- Holds the rear end of a joint actuator in a robot's arm to the link that carries it, and supports the free end of the moving fork.
- Datum: the actuator's flat rear face, on its axis. The case is 57 mm across, with four M3 threads on a 50 mm circle, at 45° to the link's direction.
- A 6803 bearing (17 × 26 × 5 mm) sits on the axis from the datum outward. It comes with the fork's cap, is pushed in by hand, and must be free to slide. Behind it the actuator's face has a recess 28 mm across and 1 mm deep.
- The link offers a flat in the datum's plane from 29.5 to 42 mm off the axis, then a step. Two M4 threads are 36 mm out and 12 mm either side of the centre line.
- The fork's ear turns 5.5 mm outside the datum; its floor sweeps 34 mm from the axis.
- Loads: 27 N m peak about the axis, 400 N across the bearing.
- 40 a year.

With only 5.5 mm between actuator and fork, the part has to be a flat plate with flush screws. I make it 4 mm thick, which leaves 1.5 mm of running room.

The outline is a 60 mm disc that covers the four case screws and clears the fork's floor by 4 mm. Tangent flanks run from it into a tongue 38 mm wide that ends 41.7 mm out, 0.3 mm short of the link's step. All six screws are countersunk. A tongue of the full 42 mm would have no gap at the step, which could then hold the countersinks off their screws. A laser's edge can be 0.1 mm out and a coat of paint adds 0.05 mm, which still leaves 0.15 mm.

The tongue at its two M4 screws is the weak section. Even if each countersink is counted as a 9 mm hole right through, 27 N m gives 69 MPa. The bearing's 400 N, 36 mm from the screws, adds up to 14.4 N m and brings it to 106 MPa, which 6061-T6 carries easily.

The bearing's seat is 26.02 mm with a 0.3 mm lead-in, so the outer ring slides in by hand. At 400 N the seat sees 4 MPa.

A laser cuts the blank from 6061 plate. The seat and countersinks are then machined, because the laser's edge would not guide a bearing. Paint finishes it, with the seat masked: a coat of 0.05 mm would take 0.1 mm off the bore, and the bearing would not go in.

The model, in build123d:

```python
"""Idler cheek."""

import functools
import math
from types import SimpleNamespace as Sizes
from build123d import *

CUT = Mode.SUBTRACT
STANDING = (Align.CENTER, Align.CENTER, Align.MIN)


def bolt_circle(across, count, start=0, z=0):
    return [Rot(0, 0, start + 360 * k / count) * Pos(across / 2, 0, z) for k in range(count)]


def grid(xs, ys, z=0):
    return [Pos(x, y, z) for x in xs for y in ys]


def pair(size):
    return (-size, size)


CLEARANCE = {2: 2.4, 2.5: 2.9, 3: 3.4, 4: 4.5, 5: 5.5, 6: 6.6}
SUNK_HEAD = 2.24  # ISO 10642: head over thread diameter
EDGE, SMALL_EDGE = 0.5, 0.3  # lead-in chamfers
SLIP = 0.02  # on the diameter, where a pin, a square or a bearing is pushed in by hand
MEDIUM = Sizes(name="Medium actuator", sold_as="joint actuator 57 x 54, 24 V 2.3 A (4.6 A peak), 40:1 planetary, spring pin brake, crossed-roller output, driver and two encoders",
               grams=(420, 50), d=57, length=54, flange=32, out=(22, 6, 3), front=(50, 4, 3, 45), back=(50, 4, 3, 45), pilot=10, bore=0, pins=3, rated=12, peak=35, speed=204, brake=True)
IDLER_BEARING = Sizes(bore=17, d=26, wide=5, race=19.9, track=0)  # 6803
CHEEK = Sizes(r=30, thick=4, tongue=41.7, half=19, screw_x=36, screw_y=12, root=29.5, boss_hole=33, thread=8, corner_r=3)  # the tongue ends 0.3 short of the link's step
CHEEK_MOTOR_SEATS = bolt_circle(*MEDIUM.front[:2], MEDIUM.front[3], CHEEK.thick)
CHEEK_TONGUE_SEATS = grid([CHEEK.screw_x], pair(CHEEK.screw_y), CHEEK.thick)
CHEEK_SEAT = IDLER_BEARING.d + SLIP


def disc(d, z0, z1, mode=Mode.ADD):
    with Locations((0, 0, min(z0, z1))):
        Cylinder(d / 2, abs(z1 - z0), align=STANDING, mode=mode)


def holes(places, d, depth, above=0):
    with Locations(*places):
        disc(d, -depth, above, CUT)


def lead_in(places, d, size=EDGE):
    """A chamfer at the mouth of a bore."""
    with Locations(*places):
        Cone(d / 2, d / 2 + size, size, align=(Align.CENTER, Align.CENTER, Align.MAX), mode=CUT)


def sunk_holes(seats, m, grip):
    holes(seats, CLEARANCE[m], grip)
    with Locations(*seats):
        Cone(0, SUNK_HEAD * m / 2, SUNK_HEAD * m / 2, align=(Align.CENTER, Align.CENTER, Align.MAX), mode=CUT)


@functools.cache
def cheek_outline(grown=0):
    """A disc with a tongue along x; the flanks are tangent to the disc."""
    r, corner = CHEEK.r + grown, Vector(CHEEK.tongue + grown, CHEEK.half + grown)
    angle = math.atan2(corner.Y, corner.X) + math.acos(r / corner.length)
    touch = (r * math.cos(angle), r * math.sin(angle))
    with BuildSketch() as outline:
        with BuildLine():
            ThreePointArc(touch, (-r, 0), (touch[0], -touch[1]))
            Polyline((touch[0], -touch[1]), (corner.X, -corner.Y), corner, touch)
        make_face()
        fillet(outline.vertices().group_by(Axis.X)[-1], CHEEK.corner_r)
    return outline.sketch


hole = CHEEK_SEAT

with BuildPart() as part:
    extrude(cheek_outline(), CHEEK.thick, dir=(0, 0, 1))
    disc(hole, 0, CHEEK.thick, CUT)
    lead_in([Pos(0, 0, CHEEK.thick)], hole, SMALL_EDGE)
    sunk_holes(CHEEK_MOTOR_SEATS, 3, CHEEK.thick)
    sunk_holes(CHEEK_TONGUE_SEATS, 4, CHEEK.thick)

result = part.part
```
